- Five low-voltage looms inside a mains bench instrument need an overhead anchor, so that a tug on a cable does not reach its plug.
- The part spans two side walls whose inner faces are 320 mm apart. Each wall is 2.5 mm thick and has one 4.5 mm hole on the part's axis, open to a screwdriver from outside.
- Four looms cross beneath it from front to back, at x = -132, -70, -15 and -2 mm from mid-span. Each is held by a narrow cable tie and must not slide sideways. The thickest screened cable is 3.6 mm across.
- The fifth loom runs along the part and is tied at x = 103 mm.
- Room from the axis: 17.5 mm up to the cover, 20 mm rearward to a frame rail.
- It bears only the looms and the pull of closing the ties.
- Indoors, 15–30 °C; 100 a year.

Light looms, a 320 mm span and one screw hole at each end suit a plain solid bar. It is sawn from 8 mm square 6061-T6, drilled and tapped, so it needs no tooling or bending.

- **Ends:** each is tapped M4, 12 mm deep. An M4 × 12 screw through the 2.5 mm wall enters 12 - 2.5 = 9.5 mm. The 8 mm section leaves (8 - 4) / 2 = 2 mm of metal round the thread. The square-cut ends bear flat on the walls.
- **Tie holes:** each crossing loom has two vertical 3.5 mm holes, 6.5 mm apart and centred on it. The tie passes up one and down the other, so it cannot creep along the bar as a plain loop could. The metal left is 3 mm between the holes and 2.25 mm on each side.
- **Fifth loom:** it lies along the bar, so a tie round the whole section holds it and no holes are drilled there.

The model, in build123d:

```python
"""Lacing bar."""

from build123d import *

INSIDE = 320
PORT_TAP = 12
BAR_W = 8
TIE_HOLE = 3.5
TIE_SPAN = 6.5
BAR_TIES = {"FINE_OUT": -132, "Contrast": -70, "Detectors": -15, "Head": -2, "Key": 103}
CUT = Mode.SUBTRACT
BAR_HOLES = [(x + side * TIE_SPAN / 2, 0) for name, x in BAR_TIES.items() for side in (-1, 1) if name != "Key"]  # the key's wires lie along the bar

with BuildPart() as p:
    Box(INSIDE, BAR_W, BAR_W)
    with Locations(*BAR_HOLES):
        Hole(TIE_HOLE / 2)
    with Locations(Plane.YZ.offset(INSIDE / 2), Plane.YZ.offset(-INSIDE / 2)):
        Cylinder(2, 2 * PORT_TAP, mode=CUT)

result = p.part
```
